We need the upright cross wall that closes the rear of a forklift's battery and step compartments, 300 a year. Heights run from the top of the base plate, sideways sizes from the truck's centreline.

It is welded between side frames whose inner faces lie 487 right and 490 left. A deck rail rests on it at 890, from the right frame to 80 left. Further left, a seat pan rests at 640, with M6 screws going down into the wall at 180 and 440 left.

On the front hangs a 25 kg pump pack: two M10 at 380 and 200 right, 473 up. On the back sits a driver plate: M8 at 190 right and 190 left, 400 up, and at 190 right and 60 left, 865 up. Two walls, 195 to 220 either side of centre and 267 high, join the back and bring in 19.3 kN from the drive wheel. Motor cables must pass high on the right, and cooling air low between those walls.

This is a flat wall with many threads, so I cut it by laser from 12 mm S355 and drill and tap it in a jig before welding. The wheel's force hardly stresses it: 19,300 / (2 × 267 × 12) = 3 MPa in shear. The threads set the thickness. The M10 pump screws engage 10 mm of thread, and the seat pan's M6 holes, tapped into the top edge, keep 3 mm of steel on each side.

The outline steps down from 890 to 640 at 80 left of centre to make room for the seat. One 220 x 110 opening high on the right takes the cables. Two of 140 x 90, starting 35 above the base plate, let air through between the rear walls. All three have 20 mm corners, so a rubber edge trim can follow them round.

The model, in CadQuery:

```python
"""Rear bulkhead.

x runs forward from the truck's load axle, y to the left from its centreline, z up from the ground.
The top of the base plate lies at z = 95 (FLOOR), so a height above the plate is z - 95.
"""

import cadquery as cq

SIDES = (-1, 1)  # right, left
PITCH = {3: 0.5, 4: 0.7, 5: 0.8, 6: 1, 8: 1.25, 10: 1.5, 12: 1.75, 16: 2, 20: 2.5}
CORE = {3: 2.5, 4: 3.3, 5: 4.2, 6: 5, 8: 6.8, 10: 8.5, 12: 10.2, 16: 14, 20: 17.5}
SKIN = 3
THIN = 10
WALL = 12
HEAVY = 25
PORT_R = 20
HALF = 500
BASE_Z = 70
FLOOR = BASE_Z + HEAVY
SEAM_GAP = 2
DECK_Z = 1000
BULKHEAD_X = -820
COWL_T = 15
BULKHEAD_TOP = DECK_Z - COWL_T
RIGHT_IN, LEFT_IN = -HALF + SKIN + THIN, HALF - THIN
SEAT_Y = 85
SEAT_Z = 735
REAR_PORTS = [(-420, -200, 850, 960), (-180, -40, 130, 220), (40, 180, 130, 220)]  # for cables, then for air
PAN_SCREWS = [(BULKHEAD_X - WALL / 2, y) for y in (180, 440)]
PUMP = (BULKHEAD_X, -290, 520)
PUMP_SCREWS = [(s * 90, 48) for s in SIDES]
HEAT_PLATE_SCREWS = [(-190, 495), (-190, 960), (190, 495), (60, 960)]


def cross(x):
    """Workplane (y, z) at x; it looks forward."""
    return cq.Workplane("YZ", origin=(x, 0, 0))


def tap(body, plane, points, d, depth):
    """Blind thread of that depth, drilled three pitches deeper."""
    thread = plane.pushPoints(points).circle(d / 2).extrude(-depth)
    core = plane.pushPoints(points).circle(CORE[d] / 2).extrude(-(depth + 3 * PITCH[d]))
    return body.cut(thread).cut(core)


well = SEAT_Y - SKIN - SEAM_GAP
corners = [(RIGHT_IN, FLOOR), (LEFT_IN, FLOOR), (LEFT_IN, SEAT_Z), (well, SEAT_Z), (well, BULKHEAD_TOP), (RIGHT_IN, BULKHEAD_TOP)]
plate = (
    cross(BULKHEAD_X - WALL)
    .polyline(corners)
    .close()
    .extrude(WALL)
    .edges(cq.selectors.NearestToPointSelector((BULKHEAD_X - WALL / 2, well, SEAT_Z)))
    .fillet(6)
)

for y0, y1, z0, z1 in REAR_PORTS:
    port = (
        cross(BULKHEAD_X - WALL)
        .center((y0 + y1) / 2, (z0 + z1) / 2)
        .rect(y1 - y0, z1 - z0)
        .extrude(WALL)
        .edges("|X")
        .fillet(PORT_R)
    )
    plate = plate.cut(port)

plate = plate.cut(cross(BULKHEAD_X).pushPoints(HEAT_PLATE_SCREWS).circle(8 / 2).extrude(-WALL))
plate = plate.cut(cq.Workplane("YZ", origin=PUMP).pushPoints(PUMP_SCREWS).circle(10 / 2).extrude(-WALL))
plate = tap(plate, cq.Workplane("XY", origin=(0, 0, SEAT_Z)), PAN_SCREWS, 6, 12)

result = plate
```
